- Job: press a slip clutch together on a motor shaft, set its slip torque, and stay put at 3,030 rpm.
- Shaft: thread M27 × 0.75, with two opposite flats 12.95 mm from the axis running through the thread.
- The clutch's wave spring is 4.4 mm free and gives 125 N at 2.5 mm. Slip torque is proportional to its force and must be adjustable in steps of 10% or less.
- A friction lining, Ø28 to Ø41 × 0.8, is bonded to the face toward the clutch. It passes on 0.8 N m.
- From that face to the next bearing there are 5.7 mm; a brake pin passes 26.5 mm from the axis.
- Adjusted on the bench, before the shaft goes into its housing.
- 12,000 a year, in a dry, closed space.

The adjustment decides the shape. The spring's rate is 125 / (4.4 − 2.5) = 66 N/mm, and one turn of the thread moves the ring 0.75 mm.

A single set screw could meet a flat only every half turn, a step of 25 N or 20%. Three radial M3 holes, 120° apart, bring one of them over a flat at every sixth of a turn. That step is 0.125 mm, 8 N or 7%, so one M3 × 4 set screw locks the ring near enough to any setting.

The ring is turned from 42CrMo4. Its outside is Ø41, the same as the lining, which backs the lining fully and clears the brake pin by 6 mm. That leaves 7 mm of radial depth for the M3 threads, and the screw sinks below the surface.

It is 5 mm thick: the M3 holes fit in the middle of the width, and 0.7 mm stays free to the bearing.

The model, in CadQuery:

```python
"""Large preload ring. A ring nut that sets the slip torque. One of its three holes faces a flat at each sixth of a turn."""

import cadquery as cq

PRELOAD_RING_T = 5

lining_r = 20.5
clutch_thread = 27

thread = clutch_thread / 2
ring = (
    cq.Workplane("XY")
    .circle(lining_r)
    .extrude(PRELOAD_RING_T)
    .faces("<Z")
    .edges()
    .chamfer(0.2)
    .faces(">Z")
    .workplane()
    .hole(clutch_thread)
)

hole = (
    cq.Workplane("YZ", origin=(thread - 1, 0, PRELOAD_RING_T / 2))
    .circle(3 / 2)
    .extrude(lining_r - thread + 2)
)
for angle in (0, 120, 240):
    ring = ring.cut(hole.rotate((0, 0, 0), (0, 0, 1), angle))

result = ring
```
